Between a removable dust bin and the suction duct behind it, air must not leak past the filter.

Datum: middle of the filter window.

- Bin wall with a window of 84 × 25 mm, 3 mm corners. A rebate round it measures 87 × 28 mm; in it lies the filter's flange, 86.6 × 27.6 mm, flush with the wall's face to within 0.3 mm.
- Duct face opposite the wall, 4.1 to 4.9 mm away when the bin stands in the middle of its well, with an opening of 80 × 21 mm. The seal is glued to this face.
- Play of the bin in its well: 0.5 mm to each side, ahead and rearward.
- Room round the window: 91 mm wide, from 15.9 mm below the middle to 18 mm above it. Only the tongue of the bin's latch, 19.5 mm wide and in the middle, stands out of the wall from 16.1 mm above.
- The bin slides up and down across the seal at each emptying, with ramps at its foot.
- Suction up to 5.5 kPa; fine dust.
- One in each robot, 50,000 a year.

Two leaks have to be closed at once: round the bin's window, and between the filter's flange and its rebate. One foam frame covers both. Its outside of 89 × 30 mm reaches 1 mm past the rebate onto the bin's wall, and its inside of 79 × 20 mm covers the flange by 3.8 mm. That makes a band 5 mm wide.

The foam is 6.5 mm thick for a gap of 4.1 to 4.9 mm, which grows to 5.4 mm when the bin stands 0.5 mm ahead. Even then it is squeezed by at least 1.1 mm on the wall and 0.8 mm on the flange, so both faces stay under pressure. The thickness also lets it yield when the bin's ramps slide past.

The 1 mm on the wall is the narrow spot, and the bin's play can take half of it; the frame must be placed to within a few tenths. It hangs 0.5 mm over the edge of the duct's opening on each side, which hardly narrows it. Such a flat frame is cut from sheet on a steel-rule die.

CAD program (build123d, mm):

```python
"""Mouth seal. z runs from the duct's face toward the bin and y is up; the middle of the filter window lies at x = 0, y = 58.5."""

from build123d import *

DRAFT = 0.6  # degrees, on moulded walls deeper than SHALLOW unless they name their own
SHALLOW = 3
FILTER = (-42, 42, 46, 71)


def rect(x0, x1, y0, y1, radius=0, inset=0):
    with BuildSketch(mode=Mode.PRIVATE) as outline:
        with Locations(((x0 + x1) / 2, (y0 + y1) / 2)):
            Rectangle(abs(x1 - x0) - 2 * inset, abs(y1 - y0) - 2 * inset)
        if radius > max(inset, 0):
            fillet(outline.vertices(), radius - inset)
    return outline.sketch


def tapered(outline, z0, z1, angle=DRAFT):
    """An outline extruded from z0 to z1, narrowing on its way by the draft."""
    solids = []
    for face in (face for each in (outline if isinstance(outline, list) else [outline]) for face in each.faces()):
        solid = Solid.extrude(face.moved(Pos(0, 0, z0)), (0, 0, z1 - z0))
        if angle and abs(z1 - z0) > SHALLOW + 0.01:
            walls = [wall for wall in solid.faces() if abs(wall.normal_at().Z) < 0.5]
            solid = solid.draft(walls, Plane((0, 0, z0), z_dir=(0, 0, z1 - z0)), angle)
        solids.append(solid)
    return solids


def straight(outline, z0, z1, mode=Mode.ADD):
    add(tapered(outline, z0, z1, 0), mode=mode)


with BuildPart() as seal:
    straight(rect(*FILTER, radius=3, inset=-2.5) - rect(*FILTER, radius=3, inset=2.5), 0, 6.5)

result = seal.part
```
